Two corrector lenses, each 70 mm in diameter and 8 mm thick at the edge, with a 3 mm spacer between them, slide along a telescope's barrel to focus it. Design their holder. Six a year.

With z along the axis and the holder at mid travel, the front lens seats at z = 18, facing backward. Leave 66 mm open there for the light. A threaded ring, 72 × 1 mm and 6 mm long, holds the stack from behind. The barrel's bore is 80 mm; fixed parts close it at z = 0 and z = 98, and travel is 4 mm each way.

The focus arm bolts on at z = 12, to a flat 38.6 mm from the axis, with two M3 screws 7 mm either side of centre. It pushes with up to 90 N, 63 mm off the axis. The holder must not jam or tilt visibly, from −15 to +35 °C and without grease.

The push is well off the axis, so jamming decides the length. With guides a distance L apart, the holder sticks once friction reaches L/(2 × 63). I set two split PTFE rings 59 mm apart, which gives 0.47 against PTFE's 0.1, and they run dry. Their grooves are 4 mm wide and 77 mm in diameter.

The body is 79.5 mm across and 87 mm long, from z = 6 to 93, so 1 mm or more is left at both ends of travel.

It is turned from aluminium tube. The lens bore is 70.1 mm: cooling by 35 K closes it about 0.04 mm onto the glass, so the lenses stay free. Behind them come the 72 mm thread and then a 73 mm bore.

At the front, a 12 mm lip with the 66 mm opening seats the lens and is thick enough for the arm's M3 threads. A small milled flat squares the arm. Black anodising cuts reflections.

CAD program (CadQuery, mm):

```python
"""Lens cell. z = 1074 here is the brief's z = 0, so the front lens seats at 1092."""

import cadquery as cq

BARREL_BORE = 80
CELL_D, CELL_FROM, CELL_TO, CELL_LIP, CELL_THREAD, CELL_FLAT = BARREL_BORE - 0.5, 1080, 1167, 12, 72, 38.6
GUIDE_Z = (1099, 1158)
GUIDE_W = 4
GUIDE_GROOVE = 77
LENS_D, LENS_CLEAR, LENS_EDGE, LENS_GAP, RING_T = 70, 66, 8, 3, 6
LENS_Z = CELL_FROM + CELL_LIP
RING_Z = LENS_Z + 2 * LENS_EDGE + LENS_GAP
FOCUS_NUT_Z = 1086
FOCUS_ARM_SCREW = 7
PITCH = {3: 0.5}

LENS_SEAT = LENS_D + 0.1
CELL_THREAD_END = RING_Z + 2 * RING_T
GUIDE_GROOVES = [corner for z in GUIDE_Z for corner in ((CELL_D, z), (GUIDE_GROOVE, z), (GUIDE_GROOVE, z + GUIDE_W), (CELL_D, z + GUIDE_W))]
# The turned profile, as (diameter, z)
LENS_CELL = [(LENS_CLEAR, CELL_FROM), (CELL_D, CELL_FROM), *GUIDE_GROOVES, (CELL_D, CELL_TO), (CELL_THREAD + 1, CELL_TO), (CELL_THREAD + 1, CELL_THREAD_END), (CELL_THREAD, CELL_THREAD_END),
             (CELL_THREAD, RING_Z - 1), (CELL_THREAD - 1, RING_Z - 1), (CELL_THREAD - 1, RING_Z - 3.5), (LENS_SEAT, RING_Z - 4), (LENS_SEAT, LENS_Z), (LENS_CLEAR, LENS_Z)]

cell = (
    cq.Workplane("XZ")
    .polyline([(d / 2, z) for d, z in LENS_CELL])
    .close()
    .revolve(360, (0, 0), (0, 1))
    .faces("<Z or >Z")
    .edges()
    .chamfer(0.5)
)

flat = cq.Workplane("XY", origin=(CELL_FLAT, 0, CELL_FROM)).box(5, CELL_D, CELL_LIP, centered=(False, True, False))

# M3 tapped through the 7 mm wall; threads stand at their major diameter
screw_holes = (
    cq.Workplane("YZ", origin=(CELL_FLAT, 0, FOCUS_NUT_Z))
    .pushPoints([(-FOCUS_ARM_SCREW, 0), (FOCUS_ARM_SCREW, 0)])
    .circle(3 / 2)
    .extrude(-(7 + 2.5 * PITCH[3]))
)

result = cell.cut(flat).cut(screw_holes)
```
